Between the elbow and the wrist of a small robot arm runs a straight hollow link. Design that link.

- Each end fits over a spigot 68.8 mm across and 24 mm long. The shoulders behind the spigots are 75 mm across and face each other 278.4 mm apart.
- Each spigot has a 3 mm cross hole right through, 6 mm from its shoulder. The hole at the wrist end is turned 90° from that at the elbow.
- Twisted wires run through the middle.
- The elbow can load the link with 155 N m of bending when its brake slips.
- People work beside it, so no step or edge may catch a hand. Coolant mist settles on it.
- 1,500 a year; every gram here also loads the shoulder.

Drawn 6061-T6 tube, 75 mm outside with a 3 mm wall, comes close to finished: it is faced to 278.4 mm, reamed and anodised. Its outside is flush with both shoulders.

The 69 mm bore leaves 0.1 mm round each spigot for adhesive, and a 0.5 mm chamfer inside each end leads the spigot in. The bond covers about 5,000 mm² at each end.

Bending is worst at the cross holes. There the section modulus is about 11,100 mm³, so 155 N m gives 14 MPa, or about 42 MPa at the hole's edge. 6061-T6 yields at 276 MPa. The wall is there for stiffness and dents more than for strength.

The cross holes are reamed to 2.98 mm, so that 3 mm pins grip in them. They fix the angle between elbow and wrist, and keep the tube on its spigots if the bond fails.

The model, in CadQuery:

```python
"""Forearm tube."""

import cadquery as cq

FOREARM = 392.25
WRIST_LENGTH = 94.65
TOOL_LENGTH = 82.3
LEAD_IN = 0.5
DOWEL_D = 3
DOWEL_GRIP = 0.02
DOWEL_TIGHT = DOWEL_D - DOWEL_GRIP
TOOL_H = 35
FOREARM_TUBE_R = 37.5
FOREARM_TUBE_WALL = 3
FOREARM_COLLAR_Z, TUBE_PIN_INSET = 8.5, 6
BEND_REACH = 58
PORT_X = WRIST_LENGTH - TOOL_LENGTH + TOOL_H
FOREARM_TUBE_LENGTH = FOREARM - BEND_REACH - PORT_X - FOREARM_COLLAR_Z


def cross_hole(plane, z):
    return (
        cq.Workplane(plane)
        .center(0, z)
        .circle(DOWEL_TIGHT / 2)
        .extrude(FOREARM_TUBE_R + 1, both=True)
    )


tube = (
    cq.Workplane("XY")
    .circle(FOREARM_TUBE_R)
    .circle(FOREARM_TUBE_R - FOREARM_TUBE_WALL)
    .extrude(FOREARM_TUBE_LENGTH)
    .edges("%CIRCLE")
    .edges(cq.selectors.RadiusNthSelector(0))
    .chamfer(LEAD_IN)
    .cut(cross_hole("XZ", TUBE_PIN_INSET))
    .cut(cross_hole("YZ", FOREARM_TUBE_LENGTH - TUBE_PIN_INSET))
)

result = tube
```
